- The chamber port of a high-vacuum pump: the level, straight end of its inlet elbow.
- Elbow bend: 101.6 mm outside, 3.05 mm wall. It ends 89 mm from the pump's upright axis, and the spigot continues it.
- Chamber side: the user's sleeve coupling slides over the free end and seals on it. It needs a plain round seat 100 mm in diameter and 25 mm long.
- Everything on the pump stays within 250 mm of its axis.
- Pressure: 1 bar from outside, high vacuum inside. The bore should not narrow the gas path.
- 200 needed each year.

A sleeve coupling seals only on a round, smooth surface of the right size, and the 101.6 mm elbow is too large for it. I therefore turn the spigot from 110 x 8 mm tube in 304L, which gives metal to cut both inside and outside true.

- **Weld end.** It is 101.6 mm outside with a 95.5 mm bore, the same section as the bend, so the butt weld has no step.
- **Seat.** The last 25 mm is turned to 100 mm, which leaves a 2.25 mm wall. A long tube of that section collapses at about 2E/(1-ν²) x (2.25/100)³ = 4.8 MPa, against 0.1 MPa.
- **Length.** It is 112 mm long, so the port ends 89 + 112 = 201 mm from the pump's axis, inside the 250 mm limit.
- **Edges.** The free end is broken 0.3 mm inside and out, so it does not cut the coupling's seal as that slides on.

The part in OpenSCAD (millimetres):

```openscad
// Elbow spigot, drawn upright: z = 0 is the weld end, 89 mm from the pump's axis, and z runs out to the free end.

$fn = 256;

BEND_D = 101.6;
BEND_WALL = 3.05;
SPIGOT_L = 112;
SEAT_D = 100;  // for the sleeve coupling, 0.8 below the bend's surface
SEAT_L = 25;
CHAMFER = 0.3;

bend_r = BEND_D / 2;
seat_r = SEAT_D / 2;
bore_r = bend_r - BEND_WALL;
shoulder_z = SPIGOT_L - SEAT_L;

rotate_extrude()
    polygon([
        [bore_r, 0],
        [bend_r, 0],
        // shoulder
        [bend_r, shoulder_z - CHAMFER],
        [bend_r - CHAMFER, shoulder_z],
        [seat_r, shoulder_z],
        // mouth
        [seat_r, SPIGOT_L - CHAMFER],
        [seat_r - CHAMFER, SPIGOT_L],
        [bore_r + CHAMFER, SPIGOT_L],
        [bore_r, SPIGOT_L - CHAMFER]
    ]);
```
